A robot's torso is clad with curved plastic sheets that must show no screws. Small lugs inside tie each sheet to the plates at its lower and upper ends.

- Sheet: ABS, 3 mm thick, inner radius 222 mm about the torso's axis.
- Plates: level, 3 mm thick at the bottom and 5 at the top. An M5 screw comes up through the lower plate, or down through the upper one, at 203 mm from the axis.
- The lug stands on the lower plate or hangs against the upper one; one part should serve both.
- Load: a child hanging on the sheet can put 250 N on one lug, along the wall.
- The screw is undone for repairs, so its thread must last.
- 160 a year.

The lug has to join an ABS sheet for good, so it is ABS too and can be solvent-cemented. It is small and simple, and 160 a year suit a filament printer without tooling.

The outer end is rounded to 222 mm to lie fully on the sheet. That face is 24 mm wide and 17 high, about 410 mm², so 250 N puts 0.6 MPa of shear on the joint. With the screw 19 mm away it also pries, by up to 250 x 19 / 1,156 = 4 MPa.

A 6.4 mm hole runs right through, 19 mm from the sheet, for a heat-set M5 brass insert 9.5 mm long. The brass thread stands repeated use. Since the insert can go in from either face, the same block works at the top and at the bottom. It is printed with the hole upright, which keeps the hole round. At least 6.8 mm of plastic surrounds it.

The part in CadQuery (millimetres):

```python
"""Shell block. The origin lies on the screw's axis, in the lower face; the torso's axis is at y = 203, and the sheet lies toward -y."""

import math

import cadquery as cq

INSERT = {3: 4, 4: 5.6, 5: 6.4, 6: 8}  # holes for heat-set inserts
WALL = 3
BODY_R = 225
BLOCK_W, BLOCK_H, BLOCK_R, BLOCK_IN = 24, 17, 203, 193  # bonded blocks: width, height, screw circle, inner end

inner_r = BODY_R - WALL
y_in = BLOCK_R - BLOCK_IN
y_corner = BLOCK_R - math.sqrt(inner_r**2 - (BLOCK_W / 2) ** 2)

lug = (
    cq.Workplane("XY")
    .moveTo(-BLOCK_W / 2, y_in)
    .lineTo(BLOCK_W / 2, y_in)
    .lineTo(BLOCK_W / 2, y_corner)
    .threePointArc((0, BLOCK_R - inner_r), (-BLOCK_W / 2, y_corner))
    .close()
    .moveTo(0, 0)
    .circle(INSERT[5] / 2)
    .extrude(BLOCK_H)
)

result = lug
```
